The main shaft of a three-pole circuit breaker turns 44 degrees to close the contacts. A crank at each pole passes that turn on through a pair of links, and a fourth, outside the frame, offers the same pin hole to the panel's position signal. One design serves all four.
- Hub: steel, with a spigot 32.9 mm in diameter and 10 mm long, and behind it a shoulder of 40 mm. The crank must be rigid with it.
- Pin: 11.95 mm in diameter, parallel to the shaft, 36 mm from its axis.
- The two links run on either side of the crank, inner faces 11 mm apart.
- Loads: 27 N m about the shaft as the contacts touch; 1,650 N on the pin when closed.
- Life 10,000 operations. We need 6,000 a year.

This is a flat plate arm, laser-cut from S355, which welds readily to the steel hub.

- Thickness is 10 mm. It fills the 11 mm between the links but for 0.5 mm on each side, and matches the length of the hub's spigot. The pin bears with 1,650 / (12 x 10) = 14 MPa.
- The 33 mm bore drops over the spigot with 0.1 mm of play, so the spigot centres the crank before welding.
- The large end is 48 mm across. That leaves 7.5 mm of metal round the bore, and a ledge 4 mm wide outside the hub's shoulder for the weld.
- The small end has a radius of 13.5 mm, again 7.5 mm round the pin hole. Straight tangents join the two ends, so the arm is widest at the hub, where the bending is greatest.
- The pin hole is reamed only after welding. Reamed earlier, it would be pulled out of line with the shaft as the weld shrinks.

CAD program (build123d, mm):

```python
"""Pole crank."""

from math import acos, atan2, cos, degrees, dist, radians, sin
from build123d import *

def polar(centre, radius, angle):
    return (centre[0] + radius * cos(radians(angle)), centre[1] + radius * sin(radians(angle)))


def heading(a, b):
    return degrees(atan2(b[1] - a[1], b[0] - a[0]))


O = (0, 0)
POLE_CRANK = 36
CRANK_T = 10
PIN_D = 12
CRANK_BORE = 33
CRANK_EYE_R = 24
CUT = Mode.SUBTRACT


def arm(a, ra, b, rb):
    """Two round ends and the tangents between them."""
    way, spread = heading(a, b), degrees(acos((ra - rb) / dist(a, b)))
    with BuildSketch() as sketch:
        with BuildLine():
            first = ThreePointArc(polar(a, ra, way + spread), polar(a, -ra, way), polar(a, ra, way - spread))
            second = ThreePointArc(polar(b, rb, way - spread), polar(b, rb, way), polar(b, rb, way + spread))
            Line(first @ 1, second @ 0)
            Line(second @ 1, first @ 0)
        make_face()
    return sketch.sketch


def holes(d, *places):
    with Locations(*places):
        Circle(d / 2, mode=CUT)


length = POLE_CRANK

small_end = 13.5
with BuildPart() as part:
    with BuildSketch():
        add(arm(O, CRANK_EYE_R, (length, 0), small_end))
        holes(CRANK_BORE, O)
        holes(PIN_D, (length, 0))
    extrude(amount=CRANK_T)

result = part.part
```
